- A short air piston that pushes the tail of a gripper finger.
- Datum: floor of its bore. The bore is 14 mm, hard anodised aluminium, true for 11 mm and then opening in a cone. The floor is relieved inside 12 mm, and the piston rests on the ring outside that.
- The finger's rounded nose, 6 mm radius, stands 8.5 mm from the floor at rest and must touch the piston there. It moves out 3.4 mm, sliding across the face from 1 mm above the axis to 0.6 mm below.
- It carries one O-ring, 11 x 1.5, and two split acetal guide rings, 14 x 12 x 2 mm.
- Up to 6 bar behind it, 92 N; the front is open to the room, with moisture and release agent.
- A million strokes between services; 1,500 pieces a year.

The nose rubs on this face for a million strokes in damp air, so I turn the piston solid from stainless 303, which cuts well from bar and doesn't rust under the finger.

Its length is the 8.5 mm from floor to nose. Since the nose pushes off centre, the piston wants to tilt, so the guide rings go as near the ends as 0.6 mm lands allow and span 7.2 mm. Their grooves are 11.92 mm across, which leaves 0.08 mm of play in the bore. The metal is 13.6 mm across and never touches the anodised wall.

The O-ring sits midway in a groove 11.3 mm across and 1.9 mm wide. The gap of 1.35 mm squeezes its 1.5 mm cord by 10%, light enough for a moving seal. At full stroke its outer edge is still about 2.5 mm inside the true bore. Both ends are alike, so the piston can't be fitted the wrong way round.

The model, in OpenSCAD:

```openscad
// Piston. Its back lies on z = 0; it goes in either way round.

$fn = 96;

PIVOT_R = 14.5;
BORE_D = 14;
BORE_FLOOR_R = 7.5;  // seats the open piston
NOSE_X = 7.5;
NOSE_R = 6;
PISTON_D = 13.6;
PISTON_CHAMFER = 0.2;
PISTON_L = PIVOT_R + NOSE_X - NOSE_R - BORE_FLOOR_R;
GUIDE_T = 1;
GUIDE_PLAY = 0.08;
GUIDE_GROOVE_D = BORE_D - GUIDE_PLAY - 2 * GUIDE_T;
GUIDE_GROOVE_W = 2.1;
LAND = 0.6;
GUIDE_ZS = [LAND + GUIDE_GROOVE_W / 2, PISTON_L - LAND - GUIDE_GROOVE_W / 2];
SEAL_GROOVE_D = 11.3;  // squeezes the O-ring by 10%, as a moving air seal wants
SEAL_GROOVE_W = 1.9;
SEAL_Z = PISTON_L / 2;
PISTON_GROOVES = [  // z, diameter, width
    [GUIDE_ZS[0], GUIDE_GROOVE_D, GUIDE_GROOVE_W],
    [SEAL_Z, SEAL_GROOVE_D, SEAL_GROOVE_W],
    [GUIDE_ZS[1], GUIDE_GROOVE_D, GUIDE_GROOVE_W]
];

module piston_profile() {
    r = PISTON_D / 2;
    c = PISTON_CHAMFER;
    difference() {
        polygon([
            [0, 0], [r - c, 0], [r, c],
            [r, PISTON_L - c], [r - c, PISTON_L], [0, PISTON_L]
        ]);
        for (groove = PISTON_GROOVES)
            translate([groove[1] / 2, groove[0] - groove[2] / 2])
                square([(BORE_D - groove[1]) / 2, groove[2]]);
    }
}

module piston() {
    rotate_extrude() piston_profile();
}

piston();
```
